- Top sheet of a spraying drone's hub. It ties six arm root blocks together, 40 mm above a lower plate.
- Datum: hub axis. Arms at 0, 60, 120 degrees and so on; the front is at 270.
- On each block, along and across the arm: M3 screws at 105 and 139, at both -15 and +18.2; one M5 at 114, 0. All go in from above. The M3 screws at +18.2 pinch the arm's tube: they run loose through the block's top 26 mm and grip below that.
- M3 posts below at radius 88, and M3 canopy posts above at radius 124, six of each, midway between arms.
- A power board 128 across its corners must lift out upwards.
- A lamp board 50 wide stands upright through the plate's plane, its inner face 141 in front of the axis.
- The twelve-sided shell leaves 153 from axis to flat.
- 100 N of lift at 700 mm pushes each block's top inwards with 1.4 kN.
- Damp; 500 a year.

The load lies in the plate's own plane, so a flat sheet does the job. I laser-cut it from 2 mm 6061-T6 and anodise it. The pinch screws run loose in the block's top, so I count only the two M3 screws at -15 for each block's 1.4 kN. They stand 15 to one side of the arm's axis and 34 apart, so each takes 700 N along the arm and 1,400 × 15 / 34 = 618 N across it, together 934 N. That is 934 / (3 × 2) = 156 MPa of bearing, even if friction and the M5 carry nothing, and 6061-T6 yields at about 275.

The outline is a twelve-sided figure, 294 across its flats. That leaves 6 mm clear of the shell and 6 mm of metal outside the outer screw holes. The centre is open to 132, so the power board comes out without dismantling the hub. At the front, a notch 66 wide stops 134 from the axis, 7 behind the lamp board, and still leaves 8 mm of metal to the nearest canopy hole.

Between the arms, six slots of 52 by 18 lie between the two rings of post holes, with 7 mm of metal on either side. Together they save about 28 g.

The model, in build123d:

```python
"""Upper plate."""

import math
from build123d import *

ARM_ANGLES = range(0, 360, 60)
GAP_ANGLES = range(30, 360, 60)  # between the arms
CLEAR = {3: 3.4, 4: 4.5, 5: 5.5, 6: 6.6}
PLATE_T = 2
PLATE_FLAT = 147
PLATE_CORNER = 6
BLOCK_R = 98
FOOT_ACROSS = -15
PINCH_ACROSS = 18.2
BLOCK_HOLES = [(s, across) for across in (FOOT_ACROSS, PINCH_ACROSS) for s in (7, 41)]  # along the arm, across it
BLOCK_BOLT = 16
POST_R = 88
LAMP_BAY_W, LAMP_BAY_Y = 66, -134
UPPER_WAY = 132
GAP_WINDOW_R = 106
GAP_WINDOW = (52, 18)
DIMPLE_R = 124


def polar(r, degrees):
    return (r * math.cos(math.radians(degrees)), r * math.sin(math.radians(degrees)))


POST_HOLES = [polar(POST_R, angle) for angle in GAP_ANGLES]
CANOPY_HOLES = [polar(DIMPLE_R, angle) for angle in GAP_ANGLES]
FOOT_SCREWS, PINCH_SCREWS = ([tuple((Rot(0, 0, angle) * Pos(BLOCK_R + s, across)).position)[:2] for angle in ARM_ANGLES for s, across in side] for side in (BLOCK_HOLES[:2], BLOCK_HOLES[2:]))
BLOCK_SCREWS = FOOT_SCREWS + PINCH_SCREWS
ROOT_BOLTS = [polar(BLOCK_R + BLOCK_BOLT, angle) for angle in ARM_ANGLES]


def plate_blank():
    with BuildSketch() as plan:
        RegularPolygon(PLATE_FLAT, 12, major_radius=False, rotation=15)
        with Locations((0, LAMP_BAY_Y)):
            Rectangle(LAMP_BAY_W, 40, align=(Align.CENTER, Align.MAX), mode=Mode.SUBTRACT)
        fillet(plan.vertices(), PLATE_CORNER / 2)
        with Locations(*BLOCK_SCREWS, *POST_HOLES):
            Circle(CLEAR[3] / 2, mode=Mode.SUBTRACT)
    return plan.sketch


with BuildPart() as plate:
    with BuildSketch():
        add(plate_blank())
        Circle(UPPER_WAY / 2, mode=Mode.SUBTRACT)
        with Locations(*CANOPY_HOLES):
            Circle(CLEAR[3] / 2, mode=Mode.SUBTRACT)
        with Locations(*ROOT_BOLTS):
            Circle(CLEAR[5] / 2, mode=Mode.SUBTRACT)
        with PolarLocations(GAP_WINDOW_R, 6, start_angle=30):
            SlotOverall(*GAP_WINDOW, rotation=90, mode=Mode.SUBTRACT)
    extrude(amount=PLATE_T)

result = plate.part
```
